- A gas cylinder that helps lift a robot's arm swings on two pins, each through a spherical roller bearing. This piece keeps the bearing on its pin.
- Bearing: 50 mm bore, 28 mm wide, inner ring about 62 mm outside.
- The pin's end lies 0.2 mm inside the bearing's outer face and has a central M16 thread, 26 mm deep.
- The inner ring must be held still on the pin. The outer ring and the eye around it swing.
- A circlip in the eye leaves 79 mm free.
- The cylinder pulls with 45 kN across the pin; along the pin there is only side play to hold.
- Indoors, dusty, greased. 400 a year.

Only the inner ring may be touched, so the keeper is a plain disc, 62 mm across. It covers the ring's face beyond the 50 mm pin and leaves 8.5 mm all round to the circlip that swings with the eye.

Because the pin ends 0.2 mm short, the disc meets the ring first and clamps it, instead of stopping on the pin. This holds only with a lightly tightened screw: at the usual 350 N m of an M16 12.9 screw, about 140 kN, the disc would yield and dish until it rested on the pin. So the screw gets 50 N m and thread locker. That clamps the ring with about 20 kN, far more than side play asks, and bends the disc by only about 0.07 mm. The 45 kN pull goes straight from bearing to pin and does not load the disc.

It is turned from C45 bar, 8 mm thick, with a 17.5 mm hole for one M16 screw and 0.5 mm chamfers. Blackening is enough indoors, next to a greased bearing.

The model, in FreeCAD:

```python
"""Pin keeper."""

import FreeCAD as App
import Part
from FreeCAD import Vector

CLEARANCE = {3: 3.4, 4: 4.5, 5: 5.5, 6: 6.6, 8: 9, 10: 11, 12: 13.5, 16: 17.5, 20: 22}
KEEPER = (62, 8)


def ring(outside, bore, length, edge=0.5):
    body = Part.makeCylinder(outside / 2, length).cut(Part.makeCylinder(bore / 2, length + 2, Vector(0, 0, -1)))
    return body.makeChamfer(edge, [e for e in body.Edges if isinstance(e.Curve, Part.Circle)])


result = ring(KEEPER[0], CLEARANCE[16], KEEPER[1])
Part.show(result)
```
